When a robot's open frame drops over an upturned party cup, something must press the cup against two rails at the rear of the frame and keep it from slipping out. This part does that from the front. It sits in a vertical 4.85 mm hole in a beam 7.4 mm wide and 7.8 mm thick, with 5.6 mm recesses 1 mm deep. Two more beams lie on top of this one, to the left and right of the hole, and their ends stand 8.6 mm apart, with the hole midway. The cup's axis is 40.5 mm from the hole, and its radius is 32.6 mm at 10 mm above the beam's top. The cup enters upward and must hold a 50 g stack through quick swings. Cup sizes vary a little. Build 1,000 a year, to be fitted by hand.

The cup's wall stands 7.9 mm from the hole, and the part has to give way in one direction and grip in the other. A leaning rubber blade does this. It points up and toward the cup at about 44 degrees, so an entering cup bends it upward. A cup that slips back down drags the tip with it and draws the blade tighter.

The blade is 4 mm thick and 7.6 mm wide, which leaves 0.5 mm to the beam end on each side, and its round tip reaches 9.8 mm from the hole. That is 1.9 mm into the seated cup, which takes up small differences between cups. The grip on a 50 g stack is still to be tested.

The stem is 5.05 mm across, a squeeze in the 4.85 mm hole, and a 5.45 mm barb opens in the lower recess. Natural rubber of 75 Shore A is pressed in a mould that parts along the stem, so blade and barb come out without cores.

The model, in OpenSCAD:

```openscad
// Grip finger. Rubber finger, drawn as moulded, 1.9 into the seated cup: its stem plugs into a beam's hole below z = 0, and its blade leans toward +y.
// The cup bends it up on the way in, and draws it tighter on the way out.

$fn = 96;
eps = 0.01;

BEAM_W = 7.4;
BEAM_T = 7.8;
HOLE_D = 4.85;
RECESS_DEPTH = 1.0;
BARB_D = 5.45;
BARB_TIP_D = 4.5;
FINGER_W = 7.6;
FINGER_T = 4.0;
// root and tip are [y, z] from the hole's axis at the beam's top
FINGER_ROOT = [0.5, 3.0];
FINGER_TIP = [7.8, 10.0];

crest = RECESS_DEPTH - BEAM_T;

module blade() {
    rotate([90, 0, 90])
        linear_extrude(height = FINGER_W, center = true) {
            hull()
                for (p = [FINGER_ROOT, FINGER_TIP])
                    translate(p) circle(d = FINGER_T);
            polygon([
                [-BEAM_W / 2, 0],
                [BEAM_W / 2, 0],
                [BEAM_W / 2, FINGER_ROOT[1]],
                [FINGER_ROOT[0], FINGER_ROOT[1] + FINGER_T / 2 + 0.5],
                [-BEAM_W / 2, FINGER_ROOT[1] / 2]
            ]);
        }
}

module stem() {
    rotate_extrude()
        polygon([
            [0, eps],
            [HOLE_D / 2 + 0.1, eps],
            [HOLE_D / 2 + 0.1, crest],
            [BARB_D / 2, crest],
            [BARB_TIP_D / 2, -BEAM_T],
            [0, -BEAM_T]
        ]);
}

union() {
    blade();
    stem();
}
```
